Two sliders per robot, 120,000 a year, pull a curtain robot up against its track. Datum (mm): x along the track and y back from the slider's axis, z from the robot's base, at rest. It rises 46.
- Springs, 7.8 outside, stand on it at y ±8.3, z 22, and press down with up to 17 N each.
- A guide rod of 3.2 passes down through each spring. Its foot, 6 × 2, must go through the slider and hook beneath it at z 18.4 after a quarter turn.
- Channel: x ±4.2; y ±12.5 below, y ±4.2 at the mouth, z 90.4 to 94.
- Track fitting: sole at z 94.3, floor 4 thick, hole 7.4 with opposite slots 4.2 wide and 10.6 across. It locks by a quarter turn; free height to z 102.
- The fitting pulls up with 35 N, and along x with 20 N, 68 above its sole.

The sideways pull governs, not the lift. At the neck, where the section modulus is 35 mm³, it gives 20 × 68 / 35 = 39 MPa, lasting as long as the robot pulls. PA6-GF30 carries that, and its stiffness keeps the stem straight in its channel.

The neck is 7.2 mm in diameter, close to the most that the hole admits, with a small fillet at its root. Two lugs, 10.2 across and 4 wide, pass the slots and turn over the floor with 0.15 mm to spare.

The stem is 8 × 8 mm, cored to an H. Its 2.4 mm flanges face the pull, where they resist bending best. Fully raised, the stem sees 20 × 114 / 81 = 28 MPa at the mouth.

A crossbar at the foot, 24.6 long, seats both springs. Its keyholes let the guides' feet through one way only, so slider, springs and guides go in as one unit. The mould parts through the H's web, and a side core from below forms the crossbar.

CAD program (build123d, mm):

```python
"""Slider. An H section with its flanges across the track's pull; a round neck with two lugs carries the track fitting, whose sole is at HEAD_Z."""

from math import radians, tan
from build123d import *

WALL = 2
THIN_WALL = 1.6
DRAFT = 1
RIB_DRAFT = 0.6
PLAY = 0.2
SEAM = 0.1
LEAD = 0.4
SHOULDER_Z = 94
STEM_W = 8
STEM_T = 8
STEM_FLANGE = 2.4
STEM_BAYS = 5
BAR_Z = (18.5, 22)
BAR_TAPER = 6
SPRING_Y = 8.3
ROD_D = 3.2
ROD_BLADE = (6, 2)
BAR_W = 2 * SPRING_Y + STEM_T
HEAD_Z = SHOULDER_Z + 0.3
NECK_D, NECK_R, NECK_CORE = 7.2, 0.35, 2.4  # 35 mm3 in bending: 39 MPa under 20 N, 68 above the track fitting's sole
KEY_L, KEY_W, KEY_H, KEY_FLOOR = 10.2, 4, 3.2, 4
CUT, KEEP, SIDES = Mode.SUBTRACT, Mode.INTERSECT, (-1, 1)
SKETCH_PLANES = {"x": (Plane.YZ, 1), "y": (Plane.XZ, -1), "z": (Plane.XY, 1)}


def span(size, middle=0):
    return middle - size / 2, middle + size / 2


def sided(side, pair):
    return side * pair[0], side * pair[1]


def lean(height):
    return height * tan(radians(RIB_DRAFT))


def oblong(across, high, radius=0):
    with BuildSketch() as sketch, Locations((sum(across) / 2, sum(high) / 2)):
        size = abs(across[1] - across[0]), abs(high[1] - high[0])
        if radius:
            RectangleRounded(*size, radius)
        else:
            Rectangle(*size)
    return sketch.sketch


def disc(at, diameter):
    with BuildSketch() as sketch, Locations(at):
        Circle(diameter / 2)
    return sketch.sketch


def slot(at, length, width, turn=0):
    with BuildSketch() as sketch, Locations(at):
        SlotOverall(length, width, rotation=turn)
    return sketch.sketch


def outline(*corners):
    """A polygon; a corner's third number is its radius."""
    with BuildSketch() as sketch:
        with BuildLine():
            Polyline([corner[:2] for corner in corners], close=True)
        make_face()
        for u, v, radius in (corner for corner in corners if len(corner) == 3):
            fillet(sketch.vertices().sort_by_distance((u, v, 0))[0], radius)
    return sketch.sketch


def pad(sketch, axis, start, end, draft=DRAFT, mode=Mode.ADD):
    """Extrudes a sketch along an axis. It has its size at start, and narrows by the draft toward end."""
    plane, way = SKETCH_PLANES[axis]
    rise = way * (end - start)
    for face in sketch.faces():
        prism = Solid.extrude(face, (0, 0, rise))
        if draft:
            walls = [wall for wall in prism.faces() if abs(wall.normal_at().Z) < 0.5]
            prism = prism.draft(walls, Plane((0, 0, 0), z_dir=(0, 0, rise)), draft)
        add(plane.offset(way * start).location * prism, mode=mode)


def box(x, y, z, mode=Mode.ADD):
    pad(oblong(x, y), "z", *z, draft=0, mode=mode)


def turned(*corners, mode=Mode.ADD):
    """Revolves a half section (radius, z) about z."""
    revolve(Plane.XZ * outline(*corners), Axis.Z, mode=mode)


def rod_keyhole(side):
    length, width = ROD_BLADE
    return disc((0, side * SPRING_Y), ROD_D + 1.5 * PLAY) + oblong(span(width + 1.5 * PLAY), sided(side, (SPRING_Y - length / 2 - PLAY, BAR_W)))


top, key_z, neck, web = HEAD_Z - SEAM, HEAD_Z + KEY_FLOOR + 0.15, NECK_D / 2, WALL / 2
key_top, bay = key_z + KEY_H, (top - BAR_Z[1]) / STEM_BAYS
with BuildPart() as slider:
    pad(slot((0, 0), BAR_W, STEM_T, 90), "z", *BAR_Z[::-1], BAR_TAPER)
    flank = [(STEM_T / 2 - lean(abs(y)), y) for y in (-STEM_W / 2, 0, STEM_W / 2)]
    pad(outline(*flank, *((-x, -y) for x, y in flank)), "z", BAR_Z[1], top, 0)
    pad(disc((0, 0), NECK_D), "z", top, key_top, 0)
    fillet(slider.edges().filter_by(GeomType.CIRCLE).filter_by_position(Axis.Z, top - SEAM, top + SEAM), NECK_R)
    chamfer(slider.edges().group_by(Axis.Z)[-1], LEAD)
    with BuildPart():
        turned((0, key_z - 1), (neck, key_z - 1), (neck, key_z, 0.3), (KEY_L / 2, key_z), (KEY_L / 2, key_top - LEAD), (KEY_L / 2 - LEAD, key_top), (0, key_top))
        box(span(2 * KEY_L), span(KEY_W), (top, key_top), KEEP)
    for side in SIDES:
        for k in range(STEM_BAYS):
            low = BAR_Z[1] + k * bay
            pad(oblong(span(STEM_T - 2 * STEM_FLANGE), (low + 0.5, low + bay - 1.2), 0.8), "y", side * STEM_W / 2, side * web, mode=CUT)
        pad(oblong(span(NECK_CORE), (top + 1, key_top - THIN_WALL), 0.8), "y", side * STEM_W / 2, side * web, mode=CUT)
        pad(rod_keyhole(side), "z", *BAR_Z, 0, CUT)

result = slider.part
```
